A short shaft brings belt drive into a robot's elbow reducer at 3,000 rpm, with peaks of 1 N m. Count from the inner bearing's face on the reducer's side. Two flanged ball bearings of 8 × 16 × 5 mm with a 5 mm spacer between them fill 0 to 15 mm; their inner rings are 10.5 mm across. A pulley with an 8 mm clamping bush follows, out to 30.5 mm, and the belt pulls with up to 140 N at 21.5 mm. On the other side the reducer's wave generator begins at 2 mm. It has a keyed 8 mm bore, 17 mm deep to a step, and an M3 screw through the step draws it onto the shaft. Grease reaches that end. Build 20 a year.

The shaft is turned from C45 and its seats are ground, because both bearings and the wave generator must run true at 3,000 rpm. The bearing side is 8.006 mm, a light press for the inner rings, and the clamping bush grips the same diameter. The reducer's end is 8.00 mm, so the wave generator goes on by hand. To grind both ends true to each other, the shaft has a 60° centre at each. At the reducer's end the M3 hole lies in the centre's place, and a bare mouth would give the grinder only a sharp edge to run on, so the mouth has a 60° countersink 4.5 mm wide. This is 1.3 mm deep and stops short of the keyseat, which begins 1.5 mm from the end.

Between them is a collar 1.5 mm thick. At 10.5 mm across it bears on the inner ring only. The shaft ends 19 mm from the datum, exactly at the wave generator's step, so the M3 screw pulls metal onto metal. A 3 mm keyseat, 1.8 mm deep, carries the torque. Taking what it leaves as a 6.2 mm round, 1 N m gives about 21 MPa. The belt bends the shaft at the outer bearing with 140 × 9 / 50 = 25 MPa. The total length is 49.5 mm.

The model, in CadQuery:

```python
"""Elbow input shaft."""

import math
import cadquery as cq

LEAD_IN = 0.3
BEARING_FIT = 0.006  # interference of a small ball bearing on its shaft, k5
BEARINGS = {"F688": (8, 16, 5)}
# DIN 6885 A, and the screw in the shaft's end
key_width, key_length, in_shaft, m, screw_l = 3, 10, 1.8, 3, 8
KEY_END = 1.5
pitch = 0.5  # of the M3 end screw
shaft_l = 25  # of the servo
bore, hub_from, hub_to = 8, -3, 16  # of the reducer's wave generator
PULLEY_BOSS = 0.5
PULLEY_CHEEK = 1
BUSH_GAP = 0.5
BUSH_T = 2.5
SPACERS = {"F688": (10, 5)}  # outside and length
J1_FLANGE_T = 11
J3_COLLAR_D = 10.5
J3_COLLAR_T = 1.5
J3_HUB_GAP = 0.5
J3_BELT_W = 9
END_CENTRE_D = 4.5  # mouth of the centre in the end screw's hole; it stops short of the keyseat

SHAFT_REACH = shaft_l - J1_FLANGE_T  # a keyed shaft's end bears on the step in its wave generator here


def pulley_length(belt_w):
    return PULLEY_BOSS + 2 * PULLEY_CHEEK + belt_w + 1


# From its collar at z = 0: two bearings and the pulley above, the wave generator below.
d, c = BEARINGS["F688"][0], LEAD_IN
seat_r, end_r = (d + BEARING_FIT) / 2, d / 2
journal = 2 * BEARINGS["F688"][2] + SPACERS["F688"][1]
top = journal + pulley_length(J3_BELT_W) + BUSH_GAP + BUSH_T
low = -J3_COLLAR_T - (J3_HUB_GAP - hub_from + SHAFT_REACH)

# The half section (radius, z), with the top centre for grinding, 60 degrees
shaft = (
    cq.Workplane("XZ")
    .polyline([
        (0, low),
        (end_r - c, low),
        (end_r, low + c),
        (end_r, -J3_COLLAR_T),
        (J3_COLLAR_D / 2, -J3_COLLAR_T),
        (J3_COLLAR_D / 2, 0),
        (seat_r, 0),
        (seat_r, top - c),
        (seat_r - c, top),
        (0.87, top),
        (0, top - 1.5),
    ])
    .close()
    .revolve(360, (0, 0, 0), (0, 1, 0))
)

# Keyseat on the +x side
keyseat = (
    cq.Workplane("YZ", origin=(bore / 2 - in_shaft, 0, low + KEY_END + key_length / 2))
    .slot2D(key_length, key_width, 90)
    .extrude(key_width)
)
shaft = shaft.cut(keyseat)

# The end screw draws the wave generator down on the shaft's end.
# The thread runs 1.5 pitches past the screw's tip, the drill 2 more.
grip = hub_to - SHAFT_REACH
depth = math.ceil(2 * (screw_l - grip + 1.5 * pitch)) / 2
result = (
    shaft
    .faces("<Z").workplane(origin=(0, 0, low))
    .cskHole(m, END_CENTRE_D, 60, depth)  # the second centre for grinding, 60 degrees
    .faces("<Z").workplane(origin=(0, 0, low))
    .hole(m - pitch, depth + 2 * pitch)
)
```
